Most of the power and control gear of a tug, about 3.5 kg, is wired on the bench on this part, which then goes into the cabinet as one unit.

Datum: its centre, x to the right seen from the front, y up.
- It goes in from below through an opening 460 mm wide, and hangs on four M6 studs at (±202, ±175), on 20 mm spacers.
- Room in height: from −202 to 191 mm.
- M4 screws, 5 mm long past each device's foot: servo drives at x = 40 and 145, y = −155 and −15; contactors at x = 66, 126, 142 and 202, y = 125; fuse block at x = 34 and 150, y = 42; rail at x = −212 and 38, y = 105.
- Controller board on six pressed-in standoffs with 4.2 mm seats: x = −200, −112 and −24, y = −134 and −46.
- The drives give off heat. 120 a year.

The drives warm whatever they are bolted to, so the plate is aluminium, 5052-H32, left bare for good contact. It spreads the heat to the air on both faces.

Its width comes from the way in: 450 mm passes the 460 mm opening with 5 mm at each side. A height of 380 mm fits the room and keeps the studs at least 15 mm from the edges. Corners are rounded to 6 mm so they don't catch wires or hands on the way up.

At 4 mm thick the plate gives M4 one full diameter of thread, so drives, contactors, fuse block and rail are screwed on from the front and need no nuts behind. The plate weighs 1.8 kg.

The laser cuts the outline. Twelve M4 threads and six 4.2 mm standoff seats are drilled; the stud holes are 6.6 mm.

The model, in OpenSCAD:

```openscad
// Backplate.

$fn = 96;

PANEL = [450, 380];
PANEL_T = 4;
PANEL_R = 6;
PANEL_STUDS = [404, 350];
DRIVE_ATS = [[145, -85], [40, -85]];
DRIVE_SCREWS = 140;
CONTACTOR_ATS = [[172, 125], [96, 125]];
CONTACTOR_SCREWS = 60;
BLOCK_AT = [92, 42];
BLOCK_SCREWS = 116;
DIN_AT = [-87, 105];
DIN_SCREWS = 250;
BOARD_AT = [-112, -90];
BOARD_HOLES = [88, 88];
CLEAR_M6 = 6.6;
SCREW_D = 4;
STANDOFF_D = 4.2;
eps = 0.01;

function grid(a, b) = [for (j = [-1, 1], i = [-1, 1]) [i * a / 2, j * b / 2]];

// Through holes in a sheet t thick on z = 0.
module drill(places, d, t) {
    for (p = places)
        translate([p[0], p[1], -eps])
            cylinder(d = d, h = t + 2 * eps);
}

// A flat rectangle on z = 0 with rounded corners.
module plate(size, t, r) {
    linear_extrude(t)
        offset(r = r)
            square([size[0] - 2 * r, size[1] - 2 * r], center = true);
}

BOARD_SCREWS = [for (j = [-1, 1], i = [-1, 0, 1]) [i * BOARD_HOLES[0], j * BOARD_HOLES[1] / 2]];
STANDOFF_ATS = [for (p = BOARD_SCREWS) BOARD_AT + p];
DRIVE_HOLES = [for (p = DRIVE_ATS, s = [-1, 1]) p + [0, s * DRIVE_SCREWS / 2]];
CONTACTOR_HOLES = [for (p = CONTACTOR_ATS, s = [-1, 1]) p + [s * CONTACTOR_SCREWS / 2, 0]];
BLOCK_HOLES = [for (s = [-1, 1]) BLOCK_AT + [s * BLOCK_SCREWS / 2, 0]];
DIN_HOLES = [for (s = [-1, 1]) DIN_AT + [s * DIN_SCREWS / 2, 0]];

difference() {
    plate(PANEL, PANEL_T, PANEL_R);
    drill(grid(PANEL_STUDS[0], PANEL_STUDS[1]), CLEAR_M6, PANEL_T);
    drill(concat(DRIVE_HOLES, CONTACTOR_HOLES, BLOCK_HOLES, DIN_HOLES), SCREW_D, PANEL_T);
    drill(STANDOFF_ATS, STANDOFF_D, PANEL_T);
}
```
